Please design the sheet from which we stack the stator core of a 28-pole outer-rotor motor. The finished core is 9.8 mm high, and we need 42,000 sheets a year.

All radii are from the motor's axis. The core slides over a Ø37.94 tube and is keyed by a Ø2 dowel centred at radius 18.6. Outside it, magnets 5.5 wide turn with their faces at radius 31.08. Expect 0.85 T under them, and up to 216 Hz in the iron.

The core has 24 coils, one to a tooth. Each is wound in two layers of 0.56 wire at 0.6 pitch, over 0.15 of insulation, with 14 turns in the first layer. The whole core passes on 1.93 N m at peak.

Flux that reverses at 216 Hz asks for thin silicon steel, so I take M270-35A at 0.35 thick. At 42,000 a year it's stamped in a progressive die. The strip brings its own insulating bonding coat, so the stack needs no rivets or welds.

The outside is Ø61.5, for a 0.33 air gap. Parallel teeth 2.6 wide carry 0.85 × 5.5/2.6 = 1.8 T, which is about the limit. The yoke gets half that flux and is 1.6 wide. With two layers of wire on each tooth, neighbouring coils still clear each other by 0.3 at the slot's root.

The slot mouths are 1.9 wide, so the wire can be laid in. The bore is Ø38. Its key notch lies under a tooth, where there is more metal than in the yoke beside it. Slot corners are rounded 0.2 for the punch.

The part in CadQuery (millimetres):

```python
"""Lamination."""

from math import cos, radians, sin
import cadquery as cq

TEETH = 24
STATOR_D, STATOR_BORE = 61.5, 38
SHEET = 0.35
YOKE_R, TOOTH_W, SHOE_R, SHOE_TIP = 20.6, 2.6, 29.7, 0.65
SLOT_OPENING, PUNCH_R = 1.9, 0.2
KEY_D = 2
KEY_R = 18.6
KEY_PLAY = 0.1


def polar(radius, angle, across=0):
    """The point at a radius and angle, shifted sideways by across."""
    a = radians(angle)
    return radius * cos(a) - across * sin(a), radius * sin(a) + across * cos(a)


def slot_corners():
    """One winding slot, about the +x axis; its mouth runs out past the rim"""
    half = 180 / TEETH
    side = [polar(YOKE_R, half, -TOOTH_W / 2), polar(SHOE_R, half, -TOOTH_W / 2),
            (STATOR_D / 2 - SHOE_TIP, SLOT_OPENING / 2), (STATOR_D / 2 + SHOE_TIP, SLOT_OPENING / 2)]
    return [(x, -y) for x, y in side] + side[::-1]


def lamination_bore():
    """The bore with the notch for the key, on the +x side"""
    notch_r = (KEY_D + KEY_PLAY) / 2
    notch = (
        cq.Workplane("XY")
        .moveTo(KEY_R, -notch_r)
        .threePointArc((KEY_R + notch_r, 0), (KEY_R, notch_r))
        .close()
        .extrude(SHEET)
    )
    return (
        cq.Workplane("XY")
        .circle(STATOR_BORE / 2)
        .extrude(SHEET)
        .union(notch)
        .edges("|Z")
        .fillet(PUNCH_R)
    )


def stator_outline():
    """Yoke and teeth, with a tooth on +x."""
    slot = (
        cq.Workplane("XY")
        .polyline(slot_corners())
        .close()
        .extrude(SHEET)
        .edges("|Z")
        .fillet(PUNCH_R)
    )
    slots = (
        cq.Workplane("XY")
        .polarArray(0, 0, 360, TEETH)
        .eachpoint(lambda loc: slot.val().moved(loc))
    )
    return (
        cq.Workplane("XY")
        .circle(STATOR_D / 2)
        .extrude(SHEET)
        .cut(slots)
        .rotate((0, 0, 0), (0, 0, 1), 180 / TEETH)
    )


result = stator_outline().cut(lamination_bore())
```
